- Needed: 90,000 a year, nine a motor.
- Closes one wound stator slot toward the rotor and parts the two coils in it, which belong to different phases at 480 V.
- Datum: motor axis; sizes along the centre line of each neighbouring tooth. Teeth stand 40° apart.
- Slot: 6 mm teeth with flanks from 16.3 to 26.5 mm, lined with 0.25 mm film that also turns in under the tooth tips. Opening 2.2 mm. Along the slot's own middle line, the lips end 15.8 mm out and the floor lies 27.47 mm out.
- Coils start 17.8 mm out. Between the two coils a gap of 1.75 mm runs down the middle of the slot.
- Stack 35 mm long; end rings with coil flanges 8.5 mm high on both faces.
- Goes in lengthwise after winding; impregnated afterwards; 155 °C.

Two jobs meet in one slot, so the section is a T: a head under the tooth tips and a web between the coils. PPS-GF40 stands 155 °C and is stiff enough to push in from one end.

The head fills the space between the tooth tips and the coils, 1.25 mm deep beside each tooth. It has 0.15 mm of play to the liner on the tooth flanks, which the resin fills.

The web is 1.2 mm thick in the 1.75 mm gap, so it passes the coils with about 0.27 mm on each side. It stops 0.3 mm short of the liner on the slot's floor.

At 50 mm long, the wedge stands 7.5 mm out at each end and keeps the phases apart beside the end turns too. The mould parts along the middle of the web.

The part in CadQuery (millimetres):

```python
"""Slot wedge. Its head shuts the slot on the liner's lips; its web stands between the two phases.

Z is the motor axis, from the wedge's front end, 7.5 mm before the stack; the slot's middle line lies along +x, with a tooth 20 degrees to either side.
"""

import cadquery as cq
from math import atan2, cos, degrees, hypot, radians, sin

SHEET_T = 0.5
SHEETS = 70
STACK_L = SHEETS * SHEET_T
STATOR_BORE = 30
TEETH = 9
TOOTH_PITCH = 360 / TEETH
TOOTH_W, TOOTH_X, YOKE_X, YOKE_Y = 6, 16.3, 26.5, 7.5
SLOT_GAP = 2.2
TIP_T = 0.8
LINER_T = 0.25
COIL_X = (17.8, 25.8)
WEDGE_WEB, WEDGE_PLAY, WEDGE_OVER = 1.2, 0.15, 7.5


def polar(r, angle):
    return r * cos(radians(angle)), r * sin(radians(angle))


def turned_by(point, angle):
    return polar(hypot(*point), degrees(atan2(point[1], point[0])) + angle)


TIP = (STATOR_BORE / 2 + TIP_T, -SLOT_GAP / 2)
SLOT_WALL = [turned_by(p, -TOOTH_PITCH / 2) for p in ((TOOTH_X, TOOTH_W / 2), (YOKE_X, TOOTH_W / 2), (YOKE_X, YOKE_Y))]


def both_walls(side):
    return side + [(x, -y) for x, y in side[::-1]]


WOUND_W = TOOTH_W + 2 * LINER_T

side, half = WOUND_W / 2 + WEDGE_PLAY, radians(TOOTH_PITCH / 2)
head = [turned_by(p, -TOOTH_PITCH / 2) for p in ((TOOTH_X + LINER_T, side), (COIL_X[0], side))]
root = (COIL_X[0] - WEDGE_WEB / 2 * sin(half)) / cos(half)
end = SLOT_WALL[-1][0] - LINER_T - 2 * WEDGE_PLAY
wedge = (
    cq.Workplane("XY")
    .polyline(both_walls([(TIP[0] + LINER_T + WEDGE_PLAY, TIP[1]), *head, (root, -WEDGE_WEB / 2), (end, -WEDGE_WEB / 2)]))
    .close()
    .extrude(STACK_L + 2 * WEDGE_OVER)
)

result = wedge
```
